An articulated machine folds 30° each way about one vertical pin. Heights are from the underside of the lower lug: the fixed lugs, bored 25 mm with 0.5 mm chamfers at the mouths, lie at 0 to 15 and 153.8 to 168.8 mm; the moving frame's bronze bushes, 25 mm inside, lie at 15 to 35 and 133 to 153 mm. With the steering blocked, each bush puts 18 kN sideways on the pin. On top of the upper lug a stop bar, 6 mm thick, has its edge 16.3 mm from the axis and must keep the pin from turning. Grit and water are always present; 150 are required yearly.

The pin is loaded in bending between each lug and its bush. From middle to middle is at most 18.3 mm, so 18 kN gives 329 N·m, or about 216 MPa in a 25 mm shank. Quenched and tempered 42CrMo4 of 750 MPa carries that easily, and an induction-hardened, ground surface resists grit in the bushes.

It is turned from bar. The shank is 24.96 mm for a sliding fit and 168.8 mm long, so full diameter fills both lugs and no thread bears in a bore. Above it a 38 mm head, 10 mm thick, rests on the upper lug. It has two flats 32 mm apart: one faces the stop bar with 0.3 mm of play, and both take a spanner. Below, 31 mm of M20 takes washer and lock nut, with a relief groove at the shoulder. A 0.5 mm fillet under the head eases the notch. Zinc plating protects it outside the bushes; inside them it soon wears off, and the hardened steel runs bare. Plating can make the hardened skin brittle, so the pin is baked straight afterwards, below the temperature at which that skin was tempered.

The model, in build123d:

```python
"""King pin. z runs down from the underside of its head, which is 168.8 above the underside of the lower lug."""

from build123d import *

SIDES = (-1, 1)  # the two flats, on either side of the axis
PITCH = {3: 0.5, 4: 0.7, 5: 0.8, 6: 1, 8: 1.25, 10: 1.5, 12: 1.75, 16: 2, 20: 2.5, 24: 3}
PIN_D = 25
PIN_PLAY = 0.04
BUSH_FLANGE = 4
PIN_HEAD_D = 38
PIN_HEAD = 10
PIN_THREAD = 20
PIN_THREAD_L = 31
PIN_FLATS = 32
END_PLAY, PIN_FILLET = 0.8, 0.5  # of the bushes between the lugs; under the pin's head
LUG_T = 15
POST = (100, 100, 4)
TONGUE_GAP = POST[1] / 2 + LUG_T + BUSH_FLANGE  # from the middle of the moving frame to the outer face of each bush's flange


def outline(corners, plane=Plane.XY):
    """A face through corners (u, v) or (u, v, radius)."""
    with BuildSketch(plane) as sketch:
        Polygon(*[corner[:2] for corner in corners], align=None)
        for u, v, *radius in corners:
            if any(radius):
                fillet(sketch.vertices().sort_by_distance((u, v, 0))[0], radius[0])
    return sketch.sketch


def rectangle(us, vs, radius=0):
    return [(us[0], vs[0], radius), (us[1], vs[0], radius), (us[1], vs[1], radius), (us[0], vs[1], radius)]


def about(size, middle=0):
    return middle - size / 2, middle + size / 2


def plate(corners, thickness, plane=Plane.XY, mode=Mode.ADD):
    extrude(outline(corners, plane), thickness, dir=plane.z_dir, mode=mode)


def block(xs, ys, zs, radius=0, mode=Mode.ADD):
    plate(rectangle(xs, ys, radius), zs[1] - zs[0], Plane.XY.offset(zs[0]), mode)


def turned(profile, mode=Mode.ADD):
    """A profile (radius, z) revolved about z."""
    revolve(outline(profile, Plane.XZ), Axis.Z, mode=mode)


def steps(diameters, start=0, bore_d=0, chamfers=1):
    """The profile of a stepped shaft from (diameter, end) pairs, with a lead-in at each end."""
    profile = []
    for d, end in diameters:
        profile += [(d / 2, start), (d / 2, end)]
        start = end
    (r0, z0), (r1, z1) = profile[0], profile[-1]
    return [(bore_d / 2, z0), (r0 - chamfers, z0), (r0, z0 + chamfers), *profile[1:-1], (r1, z1 - chamfers), (r1 - chamfers, z1), (bore_d / 2, z1)]


def relief(d, pitch, shoulder, way):
    """The groove that ends an outside thread at a shoulder: its diameter and its span."""
    return d - 1.5 * pitch, sorted((shoulder, shoulder + 2 * way * pitch))


def groove(d, span):
    turned(rectangle((d / 2, d), span), Mode.SUBTRACT)


def pin_flats(span):
    """Two spanner flats on the head or collar of a pivot pin, square to x."""
    for s in SIDES:
        block(sorted((s * PIN_FLATS / 2, s * PIN_HEAD_D)), about(PIN_HEAD_D), span, mode=Mode.SUBTRACT)


def bolt_pin(grip):
    """The profile of a pivot pin with a head under z = 0 and a thread for its nut."""
    return steps([(PIN_HEAD_D, 0), (PIN_D - PIN_PLAY, grip), (PIN_THREAD, grip + PIN_THREAD_L)], -PIN_HEAD)


def turned_pin(profile):
    """A pin whose shank runs into its head or collar with a fillet."""
    head = max(r for r, z in profile)
    turned([(r, z, PIN_FILLET * (r < head - 2 and r > 0 and (head, z) in profile)) for r, z in profile])


def pin_relief(grip):
    return relief(PIN_THREAD, PITCH[PIN_THREAD], grip, 1)


KING_GRIP = 2 * (TONGUE_GAP + LUG_T) + END_PLAY

with BuildPart() as pin:
    turned_pin(bolt_pin(KING_GRIP))
    groove(*pin_relief(KING_GRIP))
    pin_flats((-PIN_HEAD, 0))

result = pin.part
```
